A splash seal between a drone's hub plate and the canopy over it. Datum: hub centre, and the plate's underside.

- Plate: a hexagon, edge 164 mm from the centre at the flats; its corners are cut off at 178 mm.
- Canopy: inner face 171 mm out at the flats and 186 mm at the cut corners, measured at its rim, 6 mm below the datum. It leans inward by 4° going up. At each cut corner a notch for an arm, 37 mm wide, is open down to the rim; another seal closes it above the datum.
- Button screw heads, 5.7 mm across and 1.7 mm high, stand under the plate 172 mm out on each corner's line, 14 mm to either side: twelve in all.
- The canopy comes off from above for service and must go back by hand.
- Splashes, dust, 0 to 40 °C. No other load.
- 300 a year.

The gap to close is 7 mm wide at the flats and 8 at the corners, and the canopy must still slide on by hand. That calls for a soft lip rather than a fitted rubber profile. I cut a flat ring from 6 mm closed-cell foam with a steel-rule die, which is cheap to make for one outline.

The ring sticks to the outer 7 mm of the plate's underside. Its outer edge runs to 172.5 mm at the flats, 1.5 mm past the canopy's face at the rim. Because the canopy leans inward, the squeeze grows to nearly 2 mm at the plate. At 6 mm thick, the foam ends level with the canopy's rim.

Cut-outs of 7 mm diameter clear the twelve screw heads, so the foam lies flat on the plate. The corners are rounded to follow the canopy, and the ring runs on across the arm notches.

The model, in CadQuery:

```python
"""Hub seal. z = 0 is the foam's underside, level with the canopy's rim; the plate's underside lies at z = 6."""

from math import cos, radians, sin
import cadquery as cq

ARMS = (1, 2, 3, 4, 5, 6)  # clockwise from the front left
AZIMUTH = {k: 270 - 60 * k for k in ARMS}
SIDES = (-1, 1)
HUB_APOTHEM, HUB_CORNER = 164, 178
CANOPY_WALL = 2
CANOPY_R = 8
CANOPY_APOTHEM, CANOPY_CORNER = 173, 188
HUB_SEAL_T, HUB_SEAL_LAND, HUB_SEAL_SQUEEZE = 6, 7, 1.5  # a lip of closed-cell foam against splashes, which the skirt presses on
ROOT_X = 142
ROOT_SCREWS = [(x, y) for x in (6, 30) for y in (-14, 14)]


def cut_hexagon(apothem, corner):
    """A hexagon whose corners point along the arms and are cut off at the given radius."""
    half = (apothem - corner * cos(radians(30))) / sin(radians(30))
    return [(corner * cos(a) - s * half * sin(a), corner * sin(a) + s * half * cos(a))
            for a in (radians(30 + 60 * k) for k in range(6)) for s in SIDES]


def on_arm(k, x, y):
    a = radians(AZIMUTH[k])
    return x * cos(a) - y * sin(a), x * sin(a) + y * cos(a)


PLATE_SCREWS = [on_arm(k, ROOT_X + x, y) for k in ARMS for x, y in ROOT_SCREWS]


def make_hub_seal():  # stuck under the rim of the lower plate
    less = CANOPY_WALL - HUB_SEAL_SQUEEZE
    screws = cq.Workplane("XY").pushPoints(PLATE_SCREWS).circle(3.5).extrude(HUB_SEAL_T)
    return (
        cq.Workplane("XY")
        .polyline(cut_hexagon(CANOPY_APOTHEM - less, CANOPY_CORNER - less)).close()
        .polyline(cut_hexagon(HUB_APOTHEM - HUB_SEAL_LAND, HUB_CORNER - HUB_SEAL_LAND)).close()
        .extrude(HUB_SEAL_T)
        .edges("|Z").fillet(CANOPY_R - less)
        .cut(screws)
    )


result = make_hub_seal()
```
